A conveyor leg, 38 by 66 mm in section, must slide up and down by 50 mm from its middle height and be held at any point by this piece, which stands on a floor plate. At middle height the leg's end is 52 mm above that plate. Both 38 mm edges of the leg have a T-slot with an 8.4 mm mouth and 2.5 mm lips; in one of them lies a steel bar with M6 threads 50 mm apart, one above the other. Each 66 mm face has a groove down its middle, 7 mm deep, 30 mm wide at the mouth and 18 mm at the floor, which the sleeve may enter on the outer face. The leg's inner face must stay free, since joining plates as wide as the leg stand 5 mm out from it and travel with it. The floor plate has two holes for M6 screws, 42 mm either side of the leg's centre, in line with its 66 mm side. The leg bears down with up to 650 N. Dry indoor use; 4,000 a year.

With the inner face kept free, the sleeve is a C round the other three sides. Its constant section suits a 6063 extrusion, sawn to 208 mm, with 4 mm walls and 0.3 mm of play round the leg. With the leg fully raised, about half of that length still surrounds it.

A rib in each nose enters the leg's edge slot, so the leg can't leave through the open side. One nose also clamps. Two M6 screws pass through it into the bar and squeeze the slot's lips against a land on the nose. At 5 N m they clamp with 8.3 kN, and a friction of 0.15 holds about 1.25 kN against 650 N.

The screws sit 140 and 190 mm up, so the bar stays inside the leg at full height. The noses are thick enough for M6 threads 19 mm deep from below, which take the floor plate. The sleeve is powder coated with its threads masked.

CAD program (build123d, mm):

```python
"""Foot sleeve right."""

from math import hypot
from build123d import *

EAST = (1, 0, 0)
NORTH = (0, 1, 0)
SOUTH = (0, -1, 0)
UP = (0, 0, 1)
SIDES = (-1, 1)
PITCH = {3: 0.5, 4: 0.7, 5: 0.8, 6: 1, 8: 1.25}
CLEAR = {3: 3.4, 4: 4.5, 5: 5.5, 6: 6.6, 8: 9}
DIE_R = 0.5  # corners of extrusions
T_BAR_PITCH = 50
LEG_T = 38
LEG_W = 66
LEG_CORE = 24
LEG_WAIST_YS = (9, 15)
LEG_MOUTH = 8.4
SLEEVE_L = 208
SLEEVE_NOSE = 51
SLEEVE_WALL = 4
SLEEVE_PLAY = 0.3
SLEEVE_TIP_X, SLEEVE_WAIST_YS = -20, (7, 12.5)
SLEEVE_RIB_H, SLEEVE_RELIEF_XS, SLEEVE_RELIEF = 1.8, (6, 11, 14), 4.5
CLAMP_LAND, CLAMP_RELIEF = 8.5, 3  # the clamping nose backs the lips that the T-bar pulls on
SLEEVE_SCREW_Y, SLEEVE_THREAD, CLAMP_Z, CLAMP_SEAT, CLAMP_BORE = 42, 19, 165, 41.5, 11


def aim(at, way, across=None):
    """A place whose z points along way."""
    return Plane(origin=at, z_dir=way, x_dir=across).location


def outline(points, radius=0.0):
    """A closed outline; radius rounds every corner, a point's third number only that corner."""
    clockwise = sum(a[0] * b[1] - a[1] * b[0] for a, b in zip(points, points[1:] + points[:1])) < 0
    with BuildSketch() as sketch:
        with BuildLine():
            Polyline([p[:2] for p in (points[::-1] if clockwise else points)], close=True)
        make_face()
        for r in sorted({p[2] if len(p) > 2 else radius for p in points} - {0}):
            spots = [p for p in points if (p[2] if len(p) > 2 else radius) == r]
            fillet([v for v in sketch.vertices() if any(hypot(v.X - p[0], v.Y - p[1]) < 0.001 for p in spots)], r)
    return sketch.sketch


def both_sides(half):
    """The points of an outline that is symmetric about x = 0."""
    return half + [(-p[0], *p[1:]) for p in reversed(half)]


def prism(sketch, axis, start, end, mode=Mode.ADD, taper=0.0):
    """Extrudes a sketch, drawn in the other two coordinates in their order, along the axis."""
    plane, way = {"X": (Plane.YZ, EAST), "Y": (Plane.XZ, NORTH), "Z": (Plane.XY, UP)}[axis]
    way = Vector(way)
    extrude(Pos(way * start) * (plane * sketch), abs(end - start), way if end > start else -way, taper=taper, mode=mode)


def turned(profile, mode=Mode.ADD):
    """Revolves (radius, z) points about z."""
    revolve(Plane.XZ * outline(profile), Axis.Z, mode=mode)


def holes(places, way, d, depth, sink=0.0, pilot=None):
    """Holes from places along way, with a 90 degree countersink or a deeper pilot (d, depth) that ends in a drill's point."""
    profile = [(0, 0), (sink / 2, 0), (d / 2, (sink - d) / 2)] if sink else [(0, 0), (d / 2, 0)]
    profile += [(d / 2, depth)]
    profile += [(pilot[0] / 2, depth), (pilot[0] / 2, pilot[1]), (0, pilot[1] + 0.3 * pilot[0])] if pilot else [(0, depth)]
    with BuildPart(mode=Mode.PRIVATE) as tool:
        turned(profile)
    with Locations([aim(p, way) for p in places]):
        add(tool.part, mode=Mode.SUBTRACT)


def tapped(places, way, d, depth):
    """Blind tapped holes, drilled three pitches deeper."""
    holes(places, way, d, depth, pilot=(d - PITCH[d], depth + 3 * PITCH[d]))


def sleeve_section():
    """A C round the leg's outer (+x) face; a rib in each nose enters the slot in the leg's edge, and the +y nose clamps."""
    inner, end = LEG_T / 2 + SLEEVE_PLAY, LEG_W / 2 + SLEEVE_PLAY
    outer, waist, rib, (a, b, c) = inner + SLEEVE_WALL, LEG_CORE / 2 + 2 * SLEEVE_PLAY, LEG_MOUTH / 2 - SLEEVE_PLAY, SLEEVE_RELIEF_XS
    outside = [(waist + SLEEVE_WALL, SLEEVE_WAIST_YS[0], 2), (outer, SLEEVE_WAIST_YS[1], 2), (outer, end + 2.5, 2), (0, SLEEVE_NOSE + 0.5, 3), (SLEEVE_TIP_X, end + SLEEVE_WALL, 1), (SLEEVE_TIP_X, end)]
    inside = [(inner, end), (inner, LEG_WAIST_YS[1] - SLEEVE_PLAY), (waist, LEG_WAIST_YS[0])]
    tip = [(-rib, end - 1), (1.4 - rib, end - SLEEVE_RIB_H)]
    guide = both_sides([(-c, end), (-b, end + SLEEVE_RELIEF, 2), (-a, end + SLEEVE_RELIEF, 2), (-rib, end + 1.5), *tip])
    clamp = both_sides([(-c, end), (-b, end + CLAMP_RELIEF, 2), (-CLAMP_LAND, end), (-rib, end), *tip])
    return outside + clamp + inside + [(p[0], -p[1], *p[2:]) for p in reversed(outside + guide + inside)]


clamps = [(0, SLEEVE_NOSE + 1, CLAMP_Z + s * T_BAR_PITCH / 2) for s in SIDES]
with BuildPart() as piece:
    prism(outline(sleeve_section(), DIE_R), "Z", 0, SLEEVE_L)
    tapped([(0, s * SLEEVE_SCREW_Y, 0) for s in SIDES], UP, 6, SLEEVE_THREAD)
    holes(clamps, SOUTH, CLAMP_BORE, SLEEVE_NOSE + 1 - CLAMP_SEAT)
    holes(clamps, SOUTH, CLEAR[6], 25)

result = piece.part
```
